- A housing under the nose of a spray drone. It carries the customer's forward camera and encloses its lead.
- Datum: centre plane x = 0, ground z = 0, nose toward −y; mm.
- It bolts up to a flat floor at z 315, with M3 threads at (±72, −294) and (±102, −256). The nose above it is outlined by (±59, −337) and (±140, −259).
- The camera is up to 95 wide and hangs from two screws at (±17, −313), against faces at z 278. It needs free space ahead of y −300.
- The camera's lead comes through the floor at (−70, −259).
- A pump hangs at (0, −204) and needs the space behind y −243. Its 10 mm hoses run at x ±13, close under the floor.
- Stones and stubble at landing, spray and hosing. 3,000 a year.

This is the lowest cover at the nose, so I choose glass-filled nylon for knocks. It is moulded with 2.2 mm walls and parted at the rim that meets the floor.

It is about 47 mm deep near the front and shallower toward the back. The back wall stands at y −243, ahead of the pump. Only two cheeks run on beside the pump, tapering out at y −200. Two round notches in the back wall's rim let the hoses by.

The camera gets a recess 102 mm wide, open to the front, with its roof at z 284. Two 6 mm bosses with pilot holes bring its seats down to z 278. The lead passes a 12 mm hole between them.

Water will get in through the notches, so two 3 mm drains sit near the low front end. The four screws are sunk in wells from below.

CAD program (build123d, mm):

```python
"""Chin cover."""

import math
from functools import cache
from build123d import *

FRONT, REAR = -1, 1
DRAFT, FINE_DRAFT, THREAD_DRAFT, CAST_DRAFT = (math.tan(math.radians(angle)) for angle in (1, 0.6, 0.7, 1.7))
COVER_WALL = 2.2
CLEAR = {3: 3.4, 4: 4.5, 5: 5.5}  # clearance holes for metric screws
NOSE_X = 59
NOSE_Y = -337
CHEEK_X, CHEEK_Y = 140, -259
FLOOR_Z = {FRONT: 315, REAR: 378}
DRAIN_D = 3
WELL_D = 7
CHIN_Z, CHIN_RISE, CHIN_LEAN, CHIN_SIDE_LEAN = 268, 0.24, 24, 11
CHIN_BACK_Y, CHIN_CHEEK_Y = -243, -200
CAMERA_HALF, CAMERA_Y, CAMERA_Z = 51, -298, 284
CAMERA_BOSS_X, CAMERA_BOSS_Y, CAMERA_BOSS_H = 17, -313, 6
CAMERA_LEAD_D, CHIN_DRAIN = 12, (57, -303)
CHIN_SCREWS = [(72, -294), (102, -256)]
HOSE_D = 10
FEED_AT = (-13, -111, 291)


def both_sides(half):
    """Points of the right half, and their mirror images in the order that closes an outline."""
    return [*half, *[(-p[0], *p[1:]) for p in reversed(half)]]


def peg(x, y, root, tip, d, draft=DRAFT):
    """An upright boss or core pin that is d across at its tip."""
    wide = d / 2 + draft * abs(tip - root)
    return Solid.make_cone(wide, d / 2, abs(tip - root), Plane((x, y, root), z_dir=(0, 0, tip - root)))


def tapered(plane, size, r, length, draft=FINE_DRAFT):
    """A rounded rectangle on the plane, drawn along its normal and narrowing by the draft (widening, if that is negative)."""
    more, wide_end = (-draft * abs(length), length) if draft < 0 else (0, 0)
    with BuildPart() as block:
        with BuildSketch():
            RectangleRounded(size[0] + 2 * more, size[1] + 2 * more, r + more)
        extrude(amount=abs(length), taper=math.degrees(math.atan(abs(draft))))
    return plane.offset(wide_end).location * Rot(0 if length * draft > 0 else 180, 0, 0) * block.part


def faceted(facets, wall=0, r=0):
    """The body that lies wall inside all the facets (point, outward normal), its outside edges rounded to r."""
    with BuildPart() as body:
        Box(1400, 1400, 1400)
        for at, normal in facets:
            split(bisect_by=Plane(at, z_dir=normal).offset(-max(r, wall)), keep=Keep.BOTTOM)
        if r:
            offset(amount=r - wall, kind=Kind.ARC)
    return body.part


def paired(*facets):
    """Facets of the right side, with those of the left."""
    return [((s * at[0], *at[1:]), (s * n[0], *n[1:])) for at, n in facets for s in (1, -1)]


CHIN_SEATS = both_sides([(x, y, FLOOR_Z[FRONT]) for x, y in CHIN_SCREWS])
CHIN_SIDES = paired(((CHEEK_X - 0.8, 0, FLOOR_Z[FRONT]), (1, 0, -math.tan(math.radians(CHIN_SIDE_LEAN)))))


def chin_body(wall):
    """The chin's outside with its cheeks, or its room; open upward."""
    top, lean = FLOOR_Z[FRONT], math.tan(math.radians(CHIN_LEAN))
    flank = Vector(CHEEK_Y - NOSE_Y, NOSE_X - CHEEK_X).normalized()
    back = ((0, CHIN_BACK_Y, top), (0, 1, -FINE_DRAFT)) if wall else ((0, CHIN_CHEEK_Y, top), (0, 0.68, -1))
    facets = [((0, 0, top + 2 * wall + 6), (0, 0, 1)), ((0, NOSE_Y + 0.5, top), (0, -1, -lean)), ((0, NOSE_Y + 20, CHIN_Z), (0, CHIN_RISE, -1)), back,
              *paired(((CHEEK_X - 1, CHEEK_Y, top), (flank.X, flank.Y, -lean))), *CHIN_SIDES]
    with BuildPart() as body:
        add(faceted(facets, wall, COVER_WALL + 0.8))
        # recess for the camera
        add(tapered(Plane((0, CAMERA_Y - 30, CAMERA_Z + wall)), (2 * (CAMERA_HALF + wall), 60 + 2 * wall), 3 + wall, -30, -3 * DRAFT), mode=Mode.SUBTRACT)
    return body.part


def chin_gap(wall):
    """The open room between the cheeks, behind the chin's back wall."""
    return faceted([((0, CHIN_BACK_Y - COVER_WALL, FLOOR_Z[FRONT]), (0, -1, -FINE_DRAFT)), *CHIN_SIDES], wall)


def chin_wells():
    top = FLOOR_Z[FRONT]
    outsides = [peg(x, y, CHIN_Z - 5, top, WELL_D + 2 * COVER_WALL - 0.8) for x, y, _ in CHIN_SEATS]
    bores = [peg(x, y, CHIN_Z - 5, top - COVER_WALL, WELL_D) + peg(x, y, top - COVER_WALL - 1, top + 1, CLEAR[3], 0.001) for x, y, _ in CHIN_SEATS]
    return outsides, bores


CAMERA_BOSSES = both_sides([(CAMERA_BOSS_X, CAMERA_BOSS_Y)])


@cache
def make_chin_cover():
    wells, bores = chin_wells()
    with BuildPart() as chin:
        add(chin_body(0))
        split(bisect_by=Plane.XY.offset(FLOOR_Z[FRONT]), keep=Keep.BOTTOM)
        add([chin_body(COVER_WALL).cut(*wells), chin_gap(COVER_WALL)], mode=Mode.SUBTRACT)
        add(bores, mode=Mode.SUBTRACT)
        add([peg(x, y, CAMERA_Z + 1, CAMERA_Z - CAMERA_BOSS_H, 6.4) for x, y in CAMERA_BOSSES])
        # pilot holes for the camera's screws, a hole for its lead, and drains
        add([peg(x, y, CAMERA_Z - CAMERA_BOSS_H, CAMERA_Z + COVER_WALL, 2.4, FINE_DRAFT) for x, y in CAMERA_BOSSES], mode=Mode.SUBTRACT)
        add([peg(0, CAMERA_BOSS_Y + 4, CAMERA_Z + COVER_WALL, CAMERA_Z, CAMERA_LEAD_D)] + [peg(x, y, CHIN_Z + 8, CHIN_Z, DRAIN_D) for x, y in both_sides([CHIN_DRAIN])], mode=Mode.SUBTRACT)
        # notches for the pump's hoses
        with Locations(*[Location((s * abs(FEED_AT[0]), CHIN_BACK_Y, FLOOR_Z[FRONT]), (90, 0, 0)) for s in (1, -1)]):
            Cylinder(HOSE_D, 12, mode=Mode.SUBTRACT)
    return chin.part


result = make_chin_cover()
```
